A cleaning head rises and falls on four upright posts. Heights are from the deck's top face.

- Foot: a 16 mm recess, 2 mm deep, with an M8 thread through the 8 mm of plate below it.
- Sliding on the post: a bronze bush, 16 mm bore, 38 mm long, 26 mm outside at its upper end.
- Travel: the bush's lower end goes from 0 to 40 mm. The deck ends the way down, and this post must end the way up.
- Side load: 600 N at the bush's middle, when the head's castors strike a weld bead.
- Overhead: a cover at 110 mm.
- Water, salt and grit reach the sliding surface.
- The post must come out from above, for assembly.
- 240 a year.

The sliding surface runs wet and can't rely on a coating, so the post is solid 304, turned between chuck and centre and polished.

Its shank is 15.85 mm, which gives the bush 0.15 mm of play. From the recess it is 2 + 38 + 40 = 80 mm long. There a 24 mm head begins and stops the bush on its end face.

One long M8 screw down a central 8.5 mm hole holds it, so everything goes in from above. The head is 12 mm high to suit a stock screw: 92 mm of post and 8 mm of deck thread make M8 × 100. The screw's head ends at 98 mm, 12 under the cover. The hole is drilled from both ends because it is long for its diameter.

With the carriage up, 600 N acts 59 mm above the deck and 61 above the foot: 37 N m, or about 100 MPa of bending in the hollow shank. The screw must clamp with 15 kN, or the foot lifts on one side; that takes 22 N m. The clamping squeezes the shank with another 107 MPa. Together that is about 210 MPa, where soft 304 yields, so the bar must be bought cold-drawn, with a yield of at least 350 MPa.

CAD program (build123d, mm):

```python
"""Guide post. z = 0 is the recess's floor, 2 mm below the deck's top face."""

from functools import cache
from build123d import *

LEAD_IN = 0.5
CARRIER_T = 10
LIFT = 20
POST_D = 16
POST_HEAD = 24
POST_SEAT = 2
GUIDE_COLLAR_L = 14
CARRIAGE = (144, 214, 24)
DOWN = (Align.CENTER, Align.CENTER, Align.MAX)
X, Y, Z = Vector(1, 0, 0), Vector(0, 1, 0), Vector(0, 0, 1)


def at(point, way=Z, x_dir=None):
    """A place on a face, with its z pointing out of the face."""
    return Location(Plane(origin=point, x_dir=x_dir or (Y if abs(Vector(way).X) > 0.9 else Vector(way).cross(X).cross(Vector(way))), z_dir=way))


def drill(places, d, depth):
    with Locations(*places):
        Cylinder(d / 2, depth, align=DOWN, mode=Mode.SUBTRACT)


def outline(points):
    """A sketch through corners (x, y, radius)."""
    with BuildSketch(mode=Mode.PRIVATE) as sketch:
        turn = sum(a[0] * b[1] - a[1] * b[0] for a, b in zip(points, [*points[1:], points[0]]))
        Polygon(*[p[:2] for p in (points if turn > 0 else points[::-1])], align=None)
        for x, y, *radius in points:
            if radius and radius[0]:
                fillet(sketch.vertices().sort_by_distance((x, y, 0))[0], radius[0])
    return sketch.sketch


def half_section(points):
    """A sketch of (diameter, z) corners, to revolve about z."""
    return Plane.XZ * outline([(d / 2, *rest) for d, *rest in points])


def steps(*rows, inside=False, c=LEAD_IN):
    """Corners of a stepped round, from rows (diameter, from z, to z), with each outside corner chamfered."""
    sign, points = -1 if inside else 1, []
    for k, (d, z0, z1) in enumerate(rows):
        low = k == 0 or sign * (d - rows[k - 1][0]) > 2 * c
        high = k == len(rows) - 1 or sign * (d - rows[k + 1][0]) > 2 * c
        points += [(d - sign * 2 * c, z0), (d, z0 + c)] if low else [(d, z0)]
        points += [(d, z1 - c), (d - sign * 2 * c, z1)] if high else [(d, z1)]
    return points


def turned(outside, inside=None):
    """The half section between a stepped outside and a stepped bore."""
    return half_section(steps(*outside) + (steps(*inside, inside=True)[::-1] if inside else [(0, outside[-1][2]), (0, outside[0][1])]))


GUIDE_L = CARRIAGE[2] + GUIDE_COLLAR_L
POST_L = POST_SEAT + GUIDE_L + 2 * LIFT
POST_BOLT_L = 100
POST_HEAD_L = POST_BOLT_L - POST_L - (CARRIER_T - POST_SEAT)


@cache
def make_guide_post():
    """Its head ends the lift."""
    with BuildPart() as p:
        revolve(turned([(POST_D - 0.15, 0, POST_L), (POST_HEAD, POST_L, POST_L + POST_HEAD_L)]), Axis.Z)
        drill([at((0, 0, 0), -Z)], 8.5, POST_L + POST_HEAD_L)
    return p.part


result = make_guide_post()
```
